Along one side of a robot's gripper run two 28 mm tubes for cables and air hoses, and this piece holds them off the frame. Take y across the gripper from its middle plane and x outward from the frame's mounting face, in mm. The frame offers an upright steel side at y = 132, flat from x = 14 to 50. The tubes' centres lie at x = −36 and x = 8, both at y = 154. A flat plate with a junction box is screwed on at y = 176 by two M6 at x = −100 and −82. Tubes, plate and box weigh about 4 kg, shared by two such pieces, and are shaken at up to 5 g. The yearly need is 800.

One flat plate can do all of this if it stands across the tubes: welded to the frame by one edge, pierced for the tubes, and tapped in the opposite edge for the box's plate. The tapping sets the thickness. In 12 mm an M6 keeps 3 mm of metal on each side, and in 6 mm sheet it would have none.

S235 is laser-cut and welds straight to the frame. The depth is 44 mm, from y = 132 to 176. The holes are 28.2 mm, so the tubes slide in before welding, with 8 mm of metal above and below. Toward the box the plate runs out to x = −110 to reach its screws, and the corner that carries nothing is cut away. The two M6 threads are 12 mm deep.

CAD program (build123d, mm):

```python
"""Duct web."""

import cmath
import math
from collections import namedtuple
from functools import cache
from build123d import *

LEAD_IN = 0.5
SEAL_LEAD = 2.5
MILLED_LEAD = 30  # the angle of the steepest chamfer cutter
PITCH = {3: 0.5, 4: 0.7, 5: 0.8, 6: 1, 8: 1.25, 10: 1.5, 12: 1.75, 16: 2, 20: 2.5, 24: 3}
SHEET, SHEET_BEND = 6, 8  # brackets: thickness, inside radius
RAIL_WIDE = 40
RAIL_Y = 98
DUCT_D = 28
DUCT_XS = (-36, 8)
DUCT_Y = 154
X, Y, Z = Vector(1, 0, 0), Vector(0, 1, 0), Vector(0, 0, 1)
ACROSS = {"X": (Y, Z, X), "Y": (X, Z, Y), "Z": (X, Y, Z)}
CENTRE, CUT = (0, 0), Mode.SUBTRACT
Seat = namedtuple("Seat", "name way at d top floor core fit lead", defaults=(0, False, False))  # a milled round face or bore; lead: a seal goes in
BackFace = namedtuple("BackFace", "name way d core level far")  # the far side of a flange, milled from its rim
Flat = namedtuple("Flat", "name way outline top floor walled", defaults=(False,))  # a milled face or pocket
Holes = namedtuple("Holes", "name way spots d top depth kind jig pitch frame", defaults=("drill", False, 0, Location()))  # drill, tap, ream or flat; pitch, if fine; frame, if slanted


def point(way, level, at=CENTRE):
    u, v, w = ACROSS[way[-1]]
    return u * at[0] + v * at[1] + w * level


def toward(way):
    return point(way, -1 if way[0] == "-" else 1)


def facing(way, level=0, at=CENTRE):
    return Plane(point(way, level, at), x_dir=ACROSS[way[-1]][0], z_dir=toward(way))


def on(frame, way, level=0, at=CENTRE, turn=0):
    """The place of a piece whose Z points that way."""
    return frame * facing(way, level, at).location * Rot(0, 0, turn)


def polar(radius, angle, at=CENTRE):
    return at[0] + radius * math.cos(math.radians(angle)), at[1] + radius * math.sin(math.radians(angle))


def grid(us, vs):
    return [(u, v) for u in us for v in vs]


def corners(*points):
    """An outline through corners (u, v, radius). Outlines are lists of wheels (u, v, r) that a belt runs round, r < 0 where it is hollow."""
    spots = [complex(*p[:2]) for p in points]
    if sum((a.conjugate() * b).imag for a, b in zip(spots, spots[1:] + spots[:1])) < 0:
        return corners(*points[::-1])
    wheels = []
    for k, corner in enumerate(spots):
        into, out = corner - spots[k - 1], spots[(k + 1) % len(spots)] - corner
        into, out = into / abs(into), out / abs(out)
        radius = math.copysign(points[k][2] if len(points[k]) > 2 else 0, (out / into).imag)
        centre = corner + 1j * radius * (into + out) / (1 + (out / into).real)
        wheels.append((centre.real, centre.imag, radius))
    return wheels


def disc(d, at=CENTRE):
    return [(*at, d / 2)]


def belt(outline):
    """Where the belt runs onto each wheel, its middle there, and where it runs off."""
    normals = []
    for a, b in zip(outline, outline[1:] + outline[:1]):
        span = complex(b[0] - a[0], b[1] - a[1])
        normals.append(cmath.phase(span) - math.acos((a[2] - b[2]) / abs(span)))
    for k, (u, v, r) in enumerate(outline):
        sweep = math.copysign((math.copysign(1, r) * (normals[k] - normals[k - 1])) % math.tau, r)
        yield [polar(r, math.degrees(normals[k - 1] + sweep * share), (u, v)) for share in (0, 0.5, 1)]


def sketch(outline, plane=Plane.XY):
    with BuildSketch(plane) as drawn:
        if len(outline) == 1:
            with Locations(outline[0][:2]):
                Circle(outline[0][2])
        else:
            arcs = list(belt(outline))
            with BuildLine():
                for k, arc in enumerate(arcs):
                    Line(arcs[k - 1][2], arc[0])
                    if outline[k][2]:
                        ThreePointArc(*arc)
            make_face()
    return drawn.sketch


def pad(axis, outline, start, end, draft=0, edge=0, mode=Mode.ADD):
    """Extrudes an outline from one level to another, with draft, and rounds its far edge."""
    plane = facing(("+" if end > start else "-") + axis, start)
    if plane.y_dir.dot(ACROSS[axis][1]) < 0:
        outline = [(u, -v, r) for u, v, r in outline[::-1]]
    with BuildPart() as boss:
        extrude(sketch(outline), abs(end - start), dir=Z, taper=draft)
        if edge:
            fillet(boss.faces().sort_by(Axis.Z)[-1].edges(), edge)
    return add(plane.location * boss.part, mode=mode)


def spin(axis, profile, at=CENTRE, mode=Mode.ADD):
    """Revolves corners (radius, level, fillet) about an axis through (u, v)."""
    u, _, w = ACROSS[axis]
    origin = point(axis, 0, at)
    return revolve(sketch(corners(*profile), Plane(origin, x_dir=u, z_dir=u.cross(w))), Axis(origin, w), mode=mode)


def drilling(holes):
    """Diameter, full depth and point length of the drill for these holes."""
    d, depth = holes.d, holes.depth
    if holes.kind == "tap":
        pitch = holes.pitch or PITCH[d]
        d, depth = round(d - pitch, 1), depth + 2.5 * pitch
    if holes.kind == "ream":
        d, depth = round(d - 0.3, 1), depth + (0.1 if holes.jig else 1.5)
    return d, depth, 0 if holes.kind == "flat" or d > 25 and not holes.jig else d / 2 / math.tan(math.radians(59 if holes.jig else 70))


def cutters(cut):
    """What one cut takes away."""
    with BuildPart() as chips:
        if isinstance(cut, Flat):
            pad(cut.way[1], cut.outline, cut.floor, cut.top)
        elif isinstance(cut, BackFace):
            spin(cut.way[1], [(cut.core / 2, cut.level), (cut.d / 2, cut.level), (cut.d / 2, cut.far), (cut.core / 2, cut.far)])
        elif isinstance(cut, Seat):
            edge, run = (SEAL_LEAD * math.tan(math.radians(MILLED_LEAD)), SEAL_LEAD) if cut.lead else (LEAD_IN, LEAD_IN)
            r, inward = cut.d / 2, math.copysign(run, cut.floor - cut.top)
            mouth = [(r, cut.top + inward), (r + edge, cut.top)] if cut.fit else [(r, cut.top)]
            spin(cut.way[1], [(0, cut.floor), (r, cut.floor), *mouth, (0, cut.top)], cut.at)
        else:
            d, depth, tip = drilling(cut)
            wide = [(cut.d / 2, 0), (cut.d / 2, -cut.depth)] + [(d / 2, -cut.depth), (d / 2, -depth)] * (d != cut.d)
            spin("Z", [(0, 0), *wide, (0, -depth - tip)])
    return [on(cut.frame, cut.way, cut.top, at) * chips.part for at in cut.spots] if isinstance(cut, Holes) else [chips.part]


def machine(*cuts):
    """Cuts faces and bores into the part in hand, then the hole patterns."""
    for kinds in ((Flat, Seat, BackFace), Holes):
        chips = [chip for cut in cuts if isinstance(cut, kinds) for chip in cutters(cut)]
        if chips:
            add(chips, mode=CUT)


SADDLE_HALF = RAIL_Y + RAIL_WIDE / 2 + SHEET + SHEET_BEND
WEB_T = 12
WEB_EDGE = 2 * DUCT_Y - SADDLE_HALF
WEB_TAPS = Holes("hose plate", "+Y", grid((-100, -82), (WEB_T / 2,)), 6, WEB_EDGE, 12, "tap", True)


@cache
def make_duct_web():
    with BuildPart() as part:
        pad("Z", corners((46, SADDLE_HALF, 2), (46, WEB_EDGE, 14), (-110, WEB_EDGE, 2), (-110, DUCT_Y, 6), (-60, SADDLE_HALF, 20)), 0, WEB_T)
        for x in DUCT_XS:
            pad("Z", disc(DUCT_D + 0.2, (x, DUCT_Y)), 0, WEB_T, mode=CUT)
        machine(WEB_TAPS)
    return part.part


result = make_duct_web()
```
